A 185 kg motor stands on a welded steel stand with two upright legs, their outer faces 400 mm apart. This leg fits between a base plate and a top plate, 333.9 mm apart, and must also carry the machine's electrical inlet box on its outer face. The box has a foot of 160 x 305 mm and four M6 screws at 130 x 285 mm, centred 167 mm above the base plate; they enter from outside and reach 10 mm past the foot. Motor torque peaks at 310 N m about an axis midway between the legs. The stand is outdoors, and 40 of these legs are made a year.

Half the motor's weight is 0.9 kN, and the torque, over the 363 mm between the two channels' centroids, adds 310/0.363 = 0.85 kN. On a 180 x 70 x 9 mm channel of 2700 mm² that is under 1 MPa, so strength doesn't choose the section. The box does: its foot is 160 mm wide and needs a flat back, and 180 mm leaves 10 mm on each side.

The channel stands with its back outward and its flanges toward the middle of the stand. It is S235, sawn square to 333.9 mm, which also covers the foot's 305 mm height.

Four M6 threads go right through the 9 mm back at 130 x 285 mm, so no nuts are needed inside the leg. The holes lie 65 mm from the centre line, and the flanges' inner faces at 81 mm, so the screw tips come out clear of the flanges.

CAD program (build123d, mm):

```python
"""Stand inlet leg."""

from build123d import *

EXCITER_Z = 600
MOTOR_H = 180
CHANNEL_W, CHANNEL_H, CHANNEL_T = 180, 70, 9  # width of the back, depth of the flanges, thickness
BASE_T = 19.05
MOTOR_PAD = (60, 340, 48)  # between the stand's top and the motor's feet: width, length, height
STAND_DROP = MOTOR_H + MOTOR_PAD[2]
STAND_H = EXCITER_Z - STAND_DROP
INLET_Z = STAND_H / 2
INLET_HOLES = (130, 285)
DOWN = (Align.CENTER, Align.CENTER, Align.MAX)


def corners(length, height, x=0, y=0):
    return [(x + i * length / 2, y + j * height / 2) for i in (-1, 1) for j in (-1, 1)]


def inlet_screws():
    """On the back of the stand's leg."""
    return [Pos(x, 0, z) * Rot(90, 0, 0) for x, z in corners(*INLET_HOLES, 0, INLET_Z - BASE_T)]


def drill(places, d, depth):
    with Locations(*places):
        Cylinder(d / 2, depth, align=DOWN, mode=Mode.SUBTRACT)


def channel_section():
    """A leg's channel: its back on the x axis, its flanges toward +y."""
    with BuildSketch() as section:
        Rectangle(CHANNEL_W, CHANNEL_H, align=(Align.CENTER, Align.MIN))
        with Locations((0, CHANNEL_T)):
            Rectangle(CHANNEL_W - 2 * CHANNEL_T, CHANNEL_H, align=(Align.CENTER, Align.MIN), mode=Mode.SUBTRACT)
    return section.sketch


def make_stand_leg():
    with BuildPart() as part:
        extrude(channel_section(), amount=STAND_H - 2 * BASE_T)
    return part.part


with BuildPart() as part:
    add(make_stand_leg())
    drill(inlet_screws(), 6, CHANNEL_T)  # tapped M6

result = part.part
```
